A bench-top steel paint trough needs a wall across its exit end, to hold the paint in and carry a levelling brush. Heights are from the top of the trough's floor.

1. The trough is 1.5 mm mild steel, 297 mm wide inside, with 1.5 mm inside radii along the floor's edges. The wall stands 20 mm in from the trough's end.
2. Paint stands 36.5 mm deep and slops as boards pass. The joint must be tight.
3. Boards pass over the wall with their undersides as low as 77.5 mm, and hands reach over it for cleaning.
4. Two M6 clamp bolts go through it at a height of 51 mm, 68.75 mm each side of the middle. Outside, each has a knob with a hub 16 mm across and 14 mm long, then lobes 38 mm across.
5. Each bolt clamps a brush rod that carries 50 N, 89 mm inside the wall.
6. 1,000 a year.

The wall has to be tight, so I make it of the trough's own 1.5 mm mild steel and weld it in all round. It is laser cut, its rim is formed over a steel former in a press tool, and it is powder coated with the trough. A press brake can't make this rim: the curl is only 4 mm high and ends without a straight leg, where 1.5 mm sheet needs a leg of about 6 mm. The plate is 296.3 mm wide, which leaves a 0.35 mm gap at each side for the seam, and its lower corners have the trough's 1.5 mm radius.

The plate ends 61.5 mm above the floor, 25 mm over the paint. A formed rim takes the top to 65.5 mm, still 12 mm under the lowest board. The rim turns outward and curls down, so hands meet a round edge, and it stiffens the wall against the pull of the brush rods. It stands 7.5 mm proud of the outer face, so the knobs' lobes, which begin at 14 mm, turn clear of it. It stops 10.5 mm short of each trough side, which leaves the torch room at the seams. Two 6.6 mm holes take the clamp bolts.

The part in CadQuery (millimetres):

```python
"""Exit wall."""

import math

import cadquery as cq

WIDTH = 300
SHEET, BEND_R = 1.5, 1.5
WALL_H = 67
WALL_GAP = 0.35
RIM_L, RIM_W, RIM_CURL_R = 276, 9, 2.5
SHOULDER_H = WALL_H - 4
INSIDE_X = WIDTH / 2 - SHEET
M6_CLEAR = 6.6
HOLDER_X = 75
HAIRPIN_R = 6.25
CLAMP_X = HOLDER_X - HAIRPIN_R
CLAMP_Z = 52.5
SIDES = (-1, 1)


def make_entry_wall():
    """The wet face lies on y = 0, and the rim turns outward, to -y.

    z = 0 is the underside of the trough's floor, 1.5 below the brief's datum.
    """
    bend, curl = BEND_R + SHEET, RIM_CURL_R + SHEET
    curl_y, curl_z = curl - RIM_W, WALL_H - curl
    mid = RIM_CURL_R * math.sqrt(0.5)
    plate = (
        cq.Workplane("XZ", origin=(0, 0, SHEET))
        .box(2 * (INSIDE_X - WALL_GAP), SHOULDER_H - SHEET, SHEET, centered=(True, False, False))
        .edges("|Y")
        .edges("<Z")
        .fillet(BEND_R)
    )
    rim = (
        cq.Workplane("YZ")
        .moveTo(0, SHOULDER_H)
        .lineTo(0, WALL_H - bend)
        .tangentArcPoint((-bend, bend))
        .lineTo(curl_y, WALL_H)
        .tangentArcPoint((-curl, -curl))
        .lineTo(SHEET - RIM_W, curl_z)
        .threePointArc((curl_y - mid, curl_z + mid), (curl_y, WALL_H - SHEET))
        .lineTo(-bend, WALL_H - SHEET)
        .tangentArcPoint((BEND_R, -BEND_R))
        .lineTo(-SHEET, SHOULDER_H)
        .close()
        .extrude(RIM_L / 2, both=True)
    )
    return plate.union(rim)


holes = (
    cq.Workplane("XZ")
    .pushPoints([(s * CLAMP_X, CLAMP_Z) for s in SIDES])
    .circle(M6_CLEAR / 2)
    .extrude(SHEET)
)

result = make_entry_wall().cut(holes)
```
